- This plate hangs a 17 kg grinding tool from a robot's adapter.
- Datum: middle of the plate's front edge, on its underside; x runs back, y sideways.
- Above: a flat adapter, centred at x = 77. Four M8 screws from the robot side on 98 (x) by 44 mm (y), and two 6 mm dowels at x = 28 and 126, y = 0. Nothing but these dowels may stand above this face.
- Below: two upright walls, each 13 mm thick, centred at y = ±61.5. Each has M6 threads at x = 16 and 124, and a fixed 5 mm dowel at x = 70 that stands 8 mm proud. The distance between the two dowels scatters by up to 0.17 mm. Between the walls a roof lies against the plate's underside from x = 23 back, so the M8 screws and 6 mm dowels may go no deeper than the plate's 22 mm.
- Load: 150 N upward, 390 mm ahead of the adapter's centre, besides the weight.
- Weight counts, since the robot carries it.
- 50 a year, in grinding dust.

150 N at 390 mm is 58 N m, or about 300 N on each M8 over the 98 mm pitch. Even with the weight added, that is light for a thread in aluminium, so the plate is milled from 6061-T6 and anodised, 154 x 136 x 22 mm.

The full 22 mm is needed only at the screws. A pocket of 74 x 94 mm, 13 deep, is milled from below and saves 0.24 kg. It ends short of the M8 and 6 mm dowel holes, which keep the whole thickness. Both 6 mm holes are round and reamed without play, so they hold their dowels tight, and the adapter must take these in a slip hole and a slot.

The wall screws' heads lie in 11 mm counterbores 7 mm deep, 1 mm below the robot face. Both wall dowels enter 5.02 mm holes, but on one side the lower 9 mm is a slot, 1 mm longer across the plate. It takes up the 0.17 mm of scatter and still locates the wall fore and aft. The robot face and all round holes are cut in one set-up.

CAD program (build123d, mm):

```python
"""Mounting plate. The origin is the brief's datum, but x runs forward here: the brief's x = 77 is -77."""

from collections import namedtuple
from math import radians, tan
from build123d import *

FAR = (0, 1, 0)
UP = (0, 0, 1)
DOWN = (0, 0, -1)
SIDES = (-1, 1)  # near, far
UNDER = (Align.CENTER, Align.CENTER, Align.MAX)
Holes = namedtuple("Holes", "kind size depth out points through lead", defaults=[False, None])
G18 = 9.73  # ISO 228 G1/8
PITCH = {3: 0.5, 4: 0.7, 5: 0.8, 6: 1, 7: 1, 8: 1.25, G18: 0.907, 10: 1.5, 12: 1, 16: 1.5, 24: 1}
TAP_DRILL = {3: 2.5, 4: 3.3, 5: 4.2, 6: 5, 7: 6, 8: 6.8, G18: 8.8, 10: 8.5, 12: 11, 16: 14.5, 24: 23}
CLEAR = {3: 3.4, 4: 4.5, 6: 6.6, 8: 9}
DRILL_POINT = 118
TAP_RUN_OUT, REAM_RUN_OUT, REAM_STOCK = 3, 2, 0.2  # pitches, mm, mm on the diameter
LEAD, EDGE = 0.5, 0.3  # lead-in chamfers
DOWEL_D = 5
DOWEL_SLIP, DOWEL_FLOAT, DOWEL_DEPTH = DOWEL_D + 0.02, 1, 9


def box_outline(u0, v0, u1, v1, radius=0):
    return [(u0, v0, radius), (u1, v0, radius), (u1, v1, radius), (u0, v1, radius)]


def four(u, v):
    return [(a * u, b * v) for a in SIDES for b in SIDES]


WALL_T = 13
HOUSING_HALF = 68
WALL_Y = HOUSING_HALF - WALL_T / 2
MOUNT_LENGTH, MOUNT_T, MOUNT_SINK = 154, 22, 7
MOUNT_SCREWS, MOUNT_DOWEL = (-16, -124), -70
ROBOT_PITCH = (98, 44)  # four M8 and two dowel holes for the robot's adapter


def at_z(z, points):
    return [(x, y, z) for x, y in points]


MOUNT_OUTLINE = box_outline(-MOUNT_LENGTH, -HOUSING_HALF, 0, HOUSING_HALF)
MOUNT_POCKET, MOUNT_POCKET_DEPTH = box_outline(-114, -47, -40, 47, 8), 13
MOUNT_BOLTS, MOUNT_DOWELS = [(x, s * WALL_Y) for s in SIDES for x in MOUNT_SCREWS], [(MOUNT_DOWEL, s * WALL_Y) for s in SIDES]
MOUNT_HOLES = [Holes("drill", CLEAR[6], MOUNT_T, UP, at_z(MOUNT_T, MOUNT_BOLTS), True),
               Holes("sink", 11, MOUNT_SINK, UP, at_z(MOUNT_T, MOUNT_BOLTS)),
               Holes("ream", DOWEL_SLIP, MOUNT_T, UP, at_z(MOUNT_T, MOUNT_DOWELS), True),
               Holes("slot", DOWEL_SLIP, DOWEL_DEPTH, DOWN, at_z(0, MOUNT_DOWELS[1:])),  # takes up the scatter of the walls' distance
               Holes("tap", 8, MOUNT_T, UP, [(x - MOUNT_LENGTH / 2, y, MOUNT_T) for x, y in four(ROBOT_PITCH[0] / 2, ROBOT_PITCH[1] / 2)], True),
               Holes("ream", 6, MOUNT_T, UP, [((s * ROBOT_PITCH[0] - MOUNT_LENGTH) / 2, 0, MOUNT_T) for s in SIDES], True)]


def sketch(outline, plane=Plane.XY):
    """The outline on that plane, with its corners rounded."""
    points = [corner[:2] for corner in outline]
    clockwise = sum(a[0] * b[1] - b[0] * a[1] for a, b in zip(points, points[1:] + points[:1])) < 0
    with BuildSketch(plane) as face:
        Polygon(*(points[::-1] if clockwise else points), align=None)
        for u, v, *radius in outline:
            if radius and radius[0]:
                fillet(face.vertices().sort_by_distance((u, v, 0))[0], radius[0])
    return face.sketch


def pilot_hole(holes):
    """Diameter and depth of the drilled hole that comes first."""
    if holes.kind == "tap":
        return TAP_DRILL[holes.size], holes.depth + TAP_RUN_OUT * PITCH[holes.size]
    if holes.kind == "ream":
        return round(holes.size - (REAM_STOCK if holes.size <= 13 else LEAD), 1), holes.depth + REAM_RUN_OUT
    return holes.size, holes.depth


def slot_way(holes):
    """Slots lie level in an upright face, and from near to far in a level one."""
    return FAR if holes.out in (UP, DOWN) else tuple(Vector(UP).cross(Vector(holes.out)))


def slot_outline(holes, wider=0):
    """A group's slots on their face."""
    with BuildSketch(*[Plane(point, x_dir=slot_way(holes), z_dir=holes.out) for point in holes.points]) as face:
        SlotCenterToCenter(DOWEL_FLOAT, holes.size + wider)
    return face.sketch


def countersink(diameter, width):
    """Chamfers a bore's mouth at each of the current places."""
    Cone(diameter / 2, diameter / 2 + width, width, align=UNDER, mode=Mode.SUBTRACT)


def drill(groups):
    """Cuts groups of holes into the part that is being built; blind ones end in the drill's point."""
    for holes in groups:
        if holes.kind == "slot":
            extrude(slot_outline(holes), -holes.depth, mode=Mode.SUBTRACT)
            extrude(slot_outline(holes, 2 * EDGE), -EDGE, taper=45, mode=Mode.SUBTRACT)
            continue
        mouths = [Plane(point, z_dir=holes.out) for point in holes.points]
        with Locations(*mouths):
            Cylinder(holes.size / 2, holes.depth, align=UNDER, mode=Mode.SUBTRACT)
            if holes.kind == "ream":
                countersink(holes.size, holes.lead or EDGE)
            if not holes.through and holes.kind != "sink":
                d, depth = pilot_hole(holes)
                Cylinder(d / 2, depth, align=UNDER, mode=Mode.SUBTRACT)
                with Locations((0, 0, -depth)):
                    Cone(0, d / 2, d / 2 / tan(radians(DRILL_POINT / 2)), align=UNDER, mode=Mode.SUBTRACT)


with BuildPart() as plate:
    extrude(sketch(MOUNT_OUTLINE), MOUNT_T)
    extrude(sketch(MOUNT_POCKET), MOUNT_POCKET_DEPTH, mode=Mode.SUBTRACT)
    drill(MOUNT_HOLES)

result = plate.part
```
